Design a small tensioner that sets the end of a thin cable. It has two uses, and one part should cover both.

On a rope drum it pulls a 0.5 mm wire rope that ends in a crimp 2.5 mm in diameter and 4 mm long. It sits in an M4 thread through an 8 mm lug, with a 2 mm thin nut behind. A second rope's crimp, also 2.5 mm in diameter, lies 5.4 mm beside it, centre to centre. The rope is set to 40 N, carries up to 76 N and must not be twisted while it is set.

On a motor box it holds the end of a 3.2 mm sheath, bonded in, while a 0.35 mm tendon runs through. There it passes a 2 mm panel and enters an M4 thread in a 4 mm wall.

Technicians set it with a spanner, indoors. We use 264 a year.

Both uses come down to a hollow M4 screw: unscrewing it lengthens the path and tightens the cable.

It is turned from brass C360 hexagon bar, which cuts cleanly around a long 1.5 mm bore, and then nickel plated. The head is bored 3.3 mm, 3.5 mm deep. That takes the sheath with room for adhesive, and the 2.5 mm crimp loosely.

To keep the rope from twisting, its crimp is held while the screw turns. At 40 N the crimp's rim needs about 9 N mm to slip on the bore's conical floor (friction 0.15, radius 1.25 mm), and so thin a rope twists first. The brief's 4 mm crimp would stand only 0.3 mm out of the head, too little to hold. The rope's designer is therefore asked for crimps 7 mm long on the ends that sit in adjusters: 3.3 mm then stands out for pliers. Until those are fitted, the rope is still twisted while it is set.

The hexagon is 7 mm across flats. Its corners sweep 4.04 mm, and the neighbouring crimp's side is 4.15 mm away. An 8 mm hexagon would strike it when screwed right in.

The shank is 12 mm long, enough for the 8 mm lug, the nut and some travel. Under the head a 3 mm relief ends the thread. It is the weakest section: 76 N on 5.3 mm² is 14 MPa. The bore's far end is countersunk, so that the cable meets no sharp edge.

CAD program (CadQuery, mm):

```python
"""Cable adjuster. A hollow M4 screw with a hexagon head, in which a sheath's end is bonded or a rope's crimp sits loosely; unscrewing it tensions the rope, while pliers hold the crimp."""

from math import cos, radians, tan
import cadquery as cq

LEAD = 0.4  # lead-in at the bore's far end
BOND = 0.1  # on a socket that a tube or a sheath is glued into
SHEATH_D = 3.2
TENDON_HOLE = 1.5
ADJUSTER_THREAD = 12
ADJUSTER_HEAD = 6
ADJUSTER_AF = 7
FERRULE = 3.5
ADJUSTER_SPAN = (-1.2, -ADJUSTER_THREAD)  # M4


def turned(*outline):
    """Revolves (diameter, z) corners about Z."""
    return (
        cq.Workplane("XZ")
        .polyline([(d / 2, z) for d, z in outline])
        .close()
        .revolve(360, (0, 0), (0, 1))
    )


def hexagon_bar(across, length):
    return cq.Workplane("XY").polygon(6, across / cos(radians(30))).extrude(length)


relief, end = ADJUSTER_SPAN

# Head, with its corners turned off at the top
crown = ADJUSTER_AF - 0.2
head = hexagon_bar(ADJUSTER_AF, ADJUSTER_HEAD).intersect(
    turned((0, 0), (crown + 2 * ADJUSTER_HEAD, 0), (crown, ADJUSTER_HEAD), (0, ADJUSTER_HEAD))
)

screw = turned((0, end), (3, end), (4, end + 0.5), (4, relief), (3, relief), (3, 0), (0, 0))

# Socket for the sheath or the crimp, ending in the drill's cone
socket_d = SHEATH_D + BOND
floor = ADJUSTER_HEAD - FERRULE
socket = turned(
    (0, ADJUSTER_HEAD),
    (socket_d, ADJUSTER_HEAD),
    (socket_d, floor),
    (0, floor - socket_d / 2 / tan(radians(59))),
)

result = (
    head.union(screw)
    .cut(socket)
    .faces(">Z")
    .workplane(origin=(0, 0, ADJUSTER_HEAD))
    .hole(TENDON_HOLE)
    .faces("<Z")
    .edges(cq.selectors.RadiusNthSelector(0))
    .chamfer(LEAD)
)
```
